- Carries the tilt reducer and motor of a positioner; indoors; 20 a year. Peak torque 2,690 N m.
- Datum: tilt axis and inner face; x across, y up, z outward.
- Reducer on z 0: 208 mm pilot, 15 mm long; twelve M10 on 226 mm, from 15°. Grease fills it; M8 x 1 outlet at y 80.
- Motor on z 38: 110 mm spigot, four M8 on 145 mm at 45°, 130 mm square body. Pilots in line within 0.04 mm.
- Pedestal at y -205: M12 from above at x ±166, z 27 and 84; 8 mm dowels at z 56.
- Two stop blocks, 40 x 70 mm, at x ±117, y -147; 20 kN along the 40 mm side, 23° from vertical.
- M12 x 1 switches at x ±135, y -63; 8 mm zero pin at y 140.
- Outer face leans 7°, z 113 at the foot; cover M5 at x ±135, y -197 and 113.
- Two motor cables from below; M6 clamp at y -155, z 55. Two 4 mm switch cables pass beside it.
- Four M4 blanking screws at x 180, y 50 and 95, z 10 and 48; an open M6 hole in the lower pocket of each side at y -133, z 61.

Two precise pilots, seats on several faces and 20 pieces a year point to milling from plate. 6061-T6 weighs a third of steel and cuts fast, which matters because much of the block becomes chips.

The reducer's pilot is 16 mm deep and the motor seats at 38 mm, so a 22 mm web stands between them. The motor's M8 holes end about 3 mm short of the grease behind, or 1 mm at the drill's point. A groove round the 110 mm bore takes an O-ring.

A 190 mm well lets the square motor in from outside, and a 76 mm channel leads its cables down to the foot. Side pockets 28 mm deep leave a 16 mm foot flange and room for the M12 heads.

Each stop block sits 8 mm deep in a pocket. Its shoulder takes the 20 kN over 70 x 8 mm, or 36 MPa, so the screws take no shear and only keep the block from tipping.

The part in FreeCAD (millimetres):

```python
"""Drive head."""

import math
import FreeCAD as App
import Part
from FreeCAD import Vector

AXIS_Z = 805                    # tilt axis above the floor
TILT = 45
TILT_RANGE = 105                # either side of level
HALF_WIDTH = 730
FOOT_T = 12
LEAN = 7                        # outer faces of pedestals and heads
PEDESTAL_X = 545
PEDESTAL_Y = 180
SEAT_Z = 600
HEAD_TOP, HEAD_FOOT = 160, SEAT_Z - AXIS_Z
HEAD_FLANGE, HEAD_RIM, POCKET_DEPTH, POCKET_R = 16, 11, 28, 6
HEAD_POCKETS = ((HEAD_FOOT + HEAD_FLANGE, 43), (102, 146))
HEAD_BOLT_Y, HEAD_BOLT_Z, HEAD_DOWEL_Z = 166, (27, 84), 56
POCKET_HOLE = (-133, 61)
LAND_HOLES = [(y, z) for y in (50, 95) for z in (10, 48)]
WELL_D, HEAD_CLAMP_Y = 190, -155
DRIVE_CHANNEL = {"x": 0, "width": 76, "floor": 55}
MOTOR_SEAT, MOTOR_THREAD, PILOT_DEPTH, GREASE_R = 38, 15, 16, 80
STOP_R, STOP_ANGLE, SWITCH_ANGLE = 165, TILT_RANGE + 8, TILT_RANGE + 1
DOG = (40, 70, 17)              # stop dog on the tilting cradle: along its track, across it, and towards the head
BUFFER = (50, DOG[1], 15)       # in the same order
STOP_L = 40
STOP_SUNK = 8
STOP_PLAY = 0.1
STOP_HOLES = 40
STOP_THREAD = 21
SWITCH_R, SWITCH_LEAD = 147, DOG[0] / 2 + 3  # a switch trips as the dog's edge comes within 3 of its centre
SWITCH_SEAT = 25
SWITCH_WELL = 26
ZERO_R = 140
ZERO_GUIDE = 25
ZERO_WELL = 12
COVER_SCREW_X = 135
COVER_SCREW_ALONG = (601, 913)
TILT_REDUCER = {"body": 208, "pcd": 226, "bolts": 12}
TILT_MOTOR = {"spigot": 110, "pcd": 145}
GROOVE_W = 2.7
GROOVE_H = 1.5
LEAD = 1                        # lead-in of bores and spigots
DOWEL_D = 8
PITCH = {4: 0.7, 5: 0.8, 6: 1, 8: 1.25, 10: 1.5, 12: 1.75, 16: 2}
TAP_DRILL = {4: 3.3, 5: 4.2, 6: 5, 8: 6.8, 10: 8.5, 12: 10.2, 16: 14}
CLEAR = {4: 4.5, 5: 5.5, 6: 6.6, 8: 9, 10: 11, 12: 13.5}


def sin(angle):
    return math.sin(math.radians(angle))


def cos(angle):
    return math.cos(math.radians(angle))


def tan(angle):
    return math.tan(math.radians(angle))


def circle_of(pcd, count, start=0):
    """Points of a bolt circle."""
    return [(pcd / 2 * cos(start + 360 * k / count), pcd / 2 * sin(start + 360 * k / count)) for k in range(count)]


def outer_x(z):
    """From the machine's middle to the leaning outer face of pedestal and head, at height z above the floor."""
    return HALF_WIDTH - (z - FOOT_T) * tan(LEAN)


def head_thickness(y):
    return outer_x(AXIS_Z + y) - PEDESTAL_X


def bore(shape, plane, points, d, depth):
    """Plain holes that go into the plane."""
    holes = [Part.makeCylinder(d / 2, depth, Vector(x, y, -depth)).transformed(plane.toMatrix()) for x, y in points]
    return shape.cut(holes)


def tapped(shape, plane, points, d, depth):
    """Blind threads, drilled three pitches deeper."""
    shape = bore(shape, plane, points, d, depth)
    return bore(shape, plane, points, TAP_DRILL[d], depth + 3 * PITCH[d])


def seat(shape, plane, point, d, depth, lead=LEAD):
    """A bore with its lead-in."""
    shape = bore(shape, plane, [point], d, depth)
    cone = Part.makeCone(d / 2, d / 2 + lead, lead, Vector(point[0], point[1], -lead))
    return shape.cut(cone.transformed(plane.toMatrix()))


def top(z):
    return App.Placement(Vector(0, 0, z), App.Rotation())


def bottom(z):
    """A face that looks inward, to -z; x stays, y is turned round."""
    return App.Placement(Vector(0, 0, z), App.Rotation(Vector(1, 0, 0), 180))


def prism(points, along, radius=0):
    """Extruded polygon, with its corners rounded."""
    solid = Part.Face(Part.makePolygon(points + points[:1])).extrude(along)
    if radius:
        corners = [e for e in solid.Edges if abs(e.Length - along.Length) < 1e-4]
        solid = solid.makeFillet(radius, corners)
    return solid


COVER_SCREWS = [(s * COVER_SCREW_X, along) for s in (-1, 1) for along in COVER_SCREW_ALONG]
HEAD_SLOPE = App.Placement(Vector(0, FOOT_T - AXIS_Z, HALF_WIDTH - PEDESTAL_X), App.Rotation(Vector(1, 0, 0), -LEAN))
HEAD_UNDER = App.Placement(Vector(0, HEAD_FOOT, 0), App.Rotation(Vector(1, 0, 0), 90))
HEAD_BOLTS = [(x, z) for x in (-HEAD_BOLT_Y, HEAD_BOLT_Y) for z in HEAD_BOLT_Z]
HEAD_DOWELS = [(x, HEAD_DOWEL_Z) for x in (-HEAD_BOLT_Y, HEAD_BOLT_Y)]
HEAD_MAX = head_thickness(HEAD_FOOT)


def pocket_outline(low, high):
    """A side pocket of a head, as (y, z)."""
    return [(low, HEAD_RIM), (high, HEAD_RIM), (high, head_thickness(high) - HEAD_RIM), (low, head_thickness(low) - HEAD_RIM)]


def on_track(angle, r, ahead):
    """A point at radius r of the dog's track, so far ahead of where the dog stands at that tilt."""
    return (r * sin(angle) + ahead * cos(angle), r * cos(angle) - ahead * sin(angle))


def stop_pocket(side):
    """Outline of the pocket in which a stop block bears against a shoulder."""
    along, across = (STOP_L + STOP_PLAY) / 2, DOG[1] / 2 + POCKET_R
    points = [on_track(STOP_ANGLE, STOP_R + i * across, STOP_AHEAD + j * along) for i, j in ((-1, -1), (1, -1), (1, 1), (-1, 1))]
    return [Vector(side * x, y, 0) for x, y in points]


STOP_AHEAD = DOG[0] / 2 + BUFFER[0] + STOP_L / 2
STOP_SCREWS = [(s * x, y) for s in (-1, 1) for x, y in (on_track(STOP_ANGLE, STOP_R + k * STOP_HOLES / 2, STOP_AHEAD) for k in (-1, 1))]
SWITCHES = [(s * x, y) for s in (-1, 1) for x, y in [on_track(SWITCH_ANGLE, SWITCH_R, SWITCH_LEAD)]]
TILT_CASE_SCREWS = circle_of(TILT_REDUCER["pcd"], TILT_REDUCER["bolts"], TILT)
TILT_MOTOR_SCREWS = circle_of(TILT_MOTOR["pcd"], 4, 45)
HEAD_GREASE = [(0, GREASE_R)]  # the outlet, at the top, where the air leaves


def head_blank(well_floor, channel):
    """Outer shape of the head, with the well and the cable channel in the leaning face."""
    profile = [(HEAD_FOOT, 0), (HEAD_TOP, 0), (HEAD_TOP, head_thickness(HEAD_TOP)), (HEAD_FOOT, HEAD_MAX)]
    blank = prism([Vector(-PEDESTAL_Y, y, z) for y, z in profile], Vector(2 * PEDESTAL_Y, 0, 0))
    for side in (-1, 1):
        for low, high in HEAD_POCKETS:
            points = [Vector(side * PEDESTAL_Y, y, z) for y, z in pocket_outline(low, high)]
            blank = blank.cut(prism(points, Vector(-side * POCKET_DEPTH, 0, 0), POCKET_R))
        floor = App.Placement(Vector(side * (PEDESTAL_Y - POCKET_DEPTH), *POCKET_HOLE), App.Rotation(Vector(0, 1, 0), side * 90))
        blank = tapped(blank, floor, [(0, 0)], 6, 10)
    blank = bore(blank, HEAD_UNDER, HEAD_BOLTS, CLEAR[12], HEAD_FLANGE)
    blank = bore(blank, HEAD_UNDER, HEAD_DOWELS, DOWEL_D, HEAD_FLANGE)
    blank = bore(blank, top(HEAD_MAX), [(0, 0)], WELL_D, HEAD_MAX - well_floor)
    corner = Vector(channel["x"] - channel["width"] / 2, HEAD_FOOT, channel["floor"])
    return blank.cut(Part.makeBox(channel["width"], -HEAD_FOOT, HEAD_MAX, corner))


part = head_blank(MOTOR_SEAT, DRIVE_CHANNEL)
part = tapped(part, top(DRIVE_CHANNEL["floor"]), [(0, HEAD_CLAMP_Y)], 6, 15)
part = seat(part, bottom(0), (0, 0), TILT_REDUCER["body"], PILOT_DEPTH)
part = bore(part, top(MOTOR_SEAT), [(0, 0)], TILT_MOTOR["spigot"], MOTOR_SEAT)  # 130 mm servo flange
part = bore(part, top(MOTOR_SEAT), [(0, 0)], TILT_MOTOR["spigot"] + 2 * GROOVE_W, GROOVE_H)
part = tapped(part, top(MOTOR_SEAT), TILT_MOTOR_SCREWS, 8, MOTOR_THREAD)  # blind, for the grease lies behind them
part = bore(part, top(MOTOR_SEAT), HEAD_GREASE, 8, MOTOR_SEAT)  # M8 x 1
part = tapped(part, bottom(0), [(x, -y) for x, y in TILT_CASE_SCREWS], 10, 23)
for side in (-1, 1):
    part = part.cut(prism(stop_pocket(side), Vector(0, 0, STOP_SUNK), POCKET_R))
part = tapped(part, bottom(STOP_SUNK), [(x, -y) for x, y in STOP_SCREWS], 8, STOP_THREAD)
part = bore(part, top(HEAD_MAX), [(0, ZERO_R)], DOWEL_D, HEAD_MAX)
part = bore(part, top(HEAD_MAX), [(0, ZERO_R)], ZERO_WELL, HEAD_MAX - ZERO_GUIDE)
part = bore(part, top(HEAD_MAX), SWITCHES, 12, HEAD_MAX)  # M12 x 1
part = bore(part, top(HEAD_MAX), SWITCHES, SWITCH_WELL, HEAD_MAX - SWITCH_SEAT)
part = tapped(part, HEAD_SLOPE, COVER_SCREWS, 5, 13)
land = App.Placement(Vector(PEDESTAL_Y, 0, 0), App.Rotation(Vector(1, 1, 1), 120))
part = tapped(part, land, LAND_HOLES, 4, 10)

result = part.removeSplitter()
Part.show(result)
```
